- Two of these, stacked, tie the root of a robot's front boom to its deck. The build is one robot a year, so two pieces.
- Datum: middle of the deck's front edge, x rearward.
- An upright board stands across the deck with its front face at x 18. Its shoulders are 10 mm above the deck, and the stack fills that height.
- The upright's tenon, 20 wide and 5 thick, passes down through both pieces to the deck.
- The boom is 46 mm wide. A packer of that width lies on the stack from x 0 to 18.
- The deck is free back to x 86.
- Worst load: the robot is lifted by the boom's end, 22 N upward at x −145.
- Outdoors, with splashes.

The stack must not peel off the deck when somebody lifts the robot by its boom, so glue area matters more than strength. Each piece is 5 mm plywood, laser-cut and painted except on the glue faces, and two make up the 10 mm.

I keep the boom's width of 46 mm and run the piece from x 2 to 58. The pull acts 175 mm ahead of its middle, so the glue's edge sees 22 × 175 / (46 × 56² / 6) + 22 / (46 × 56) = 0.17 MPa, a small part of what wood glue holds.

The mortise is 20.2 × 5.2 mm, centred at x 20.5. It sets the upright square across the deck and lines up both layers while the glue dries.

The part in build123d (millimetres):

```python
"""Boom foot."""

from build123d import *

WHITE_T = 5
PLAY = 0.2  # of a mortise over its tenon; set the thicknesses above to the sheets at hand
TENON = 20  # usual length of a tenon
BOOM_W = 46
BOOM_FOOT_X = 2
BOOM_FOOT_L = 56
UPRIGHT_X = 18
FROM_X = (Align.MIN, Align.CENTER)

with BuildPart() as foot:
    with BuildSketch():
        with Locations((BOOM_FOOT_X, 0)):
            Rectangle(BOOM_FOOT_L, BOOM_W, align=FROM_X)
        with Locations((UPRIGHT_X + WHITE_T / 2, 0)):
            Rectangle(WHITE_T + PLAY, TENON + PLAY, mode=Mode.SUBTRACT)
    extrude(amount=WHITE_T)

result = foot.part
```
